- Carries the push of a ball nut to a link that turns a hip or knee in a walking exoskeleton, and keeps side load off the screw.
- Datum: link pin, on the guide's centre line; z along the screw.
- Ball nut: M18×1 thread 11 mm long, 26 mm shoulder, on an axis 22 mm beside the guide line; it comes from below.
- Link: 10 mm thick, eye radius 9.5 mm, on a 10 mm ground pin. It leans up to 59 degrees.
- Guide: 16 mm rollers on both sides, on the ends of two such pins. The tracks let roller centres travel 131 mm; the stroke is 95 mm. Each pin has a 12 mm collar, 1.2 mm long.
- Housing: 23.1 mm between cheeks, 27 mm where the nut passes.
- Load: 7 kN along the screw, 7.6 kN on the link pin.
- 400 a year.

Two rows of rollers have to resist 7 kN acting 22 mm off their line. The farther apart they stand, the less they carry. The track leaves 131 − 95 = 36 mm, so I set the pins 32 mm apart, and each couple force is 7 × 22 / 32 = 4.8 kN.

The body is a 21 mm plate, milled from 7075 and anodised. A 10.4 mm slot takes the link with 0.2 mm each side and ends 11 mm above the pin, clear of the eye. It leaves 5.3 mm cheeks. One loses 1 mm to the collar's recess. The link's side push goes through the pin straight to the lower rollers, so the two cheeks take the screw's 7 kN and, square to it, the couple's 4.8 kN: √(7² + 4.8²) = 8.5 kN. Half of that on the thinner cheek gives 4,250 / (10 × 4.3) = 99 MPa.

For the nut the plate widens to a lug 25 mm across and 12 mm high, which still passes the housing. The thread runs right through, so the nut's whole 11 mm engages, at about 23 MPa in shear if half its length counts as metal. Pin holes are reamed to 9.965 mm for a press fit.

CAD program (OpenSCAD, mm):

```openscad
// Yoke. Origin on the link pin. The ball nut screws into the lug from below.

$fn = 96;

SCREW_X = 72;                   // joint axis to motor axis
NUT_THREAD = 18;
YOKE_X = 50;
AXLES = 32;
LUG = [29, 41];
LUG_W = 25;
PLATE = 21;
FORK = 10.4;
PIN_D = 10;
PIN_COLLAR = 12;
COLLAR_T = 1;
PIN_HOLE = PIN_D - 0.035;       // the reamed hole into which a ground pin is pressed
LEAD = 0.3;

arm = SCREW_X - YOKE_X;
eps = 0.01;

function polar(r, a) = r * [cos(a), sin(a)];

function turn(a) = a - 360 * floor(a / 360);

// Direction from the centre of circle p to its tangent towards circle q.
function normal(p, q) =
    atan2(q[1] - p[1], q[0] - p[0])
    - acos((p[2] - q[2]) / norm([q[0] - p[0], q[1] - p[1]]));

// Tangents round circles [x, y, r], anticlockwise; a negative radius is a hollow.
module tangents(circles) {
    n = len(circles);
    normals = [for (k = [0 : n - 1]) normal(circles[k], circles[(k + 1) % n])];
    polygon([
        for (k = [0 : n - 1])
            let (
                c = circles[k],
                a = normals[(k + n - 1) % n],
                b = normals[k],
                sweep = c[2] > 0 ? turn(b - a) : -turn(a - b),
                steps = ceil(abs(sweep) * $fn / 360)
            )
            for (i = [0 : steps])
                [c[0], c[1]] + polar(c[2], a + sweep * i / steps)
    ]);
}

// Reamed pin hole along +y, with a chamfered mouth below the collar's counterbore.
module pin_hole() {
    r = PIN_HOLE / 2;
    collar = (PIN_COLLAR + 0.5) / 2;
    translate([0, -PLATE / 2, 0])
        rotate([-90, 0, 0])
            rotate_extrude()
                polygon([
                    [0, -eps],
                    [collar, -eps],
                    [collar, COLLAR_T],
                    [r + LEAD, COLLAR_T],
                    [r, COLLAR_T + LEAD],
                    [r, PLATE + eps],
                    [0, PLATE + eps]
                ]);
}

difference() {
    union() {
        rotate([90, 0, 0])
            linear_extrude(PLATE, center = true)
                tangents([
                    [0, 0, 9],
                    [11, LUG[0] - 4.5, -4.5],
                    [arm + 12, LUG[0] + 1, 1],
                    [arm + 12, LUG[1] - 1, 1],
                    [0, AXLES, 9]
                ]);
        translate([arm - 7.5, -LUG_W / 2, LUG[0]])
            cube([16.5, LUG_W, LUG[1] - LUG[0]]);
    }

    translate([-10, -FORK / 2, -10])
        cube([20, FORK, 21]);

    for (z = [0, AXLES])
        translate([0, 0, z])
            pin_hole();

    translate([arm, 0, LUG[0] - eps])
        cylinder(d = NUT_THREAD, h = LUG[1] - LUG[0] + 2 * eps);
}
```
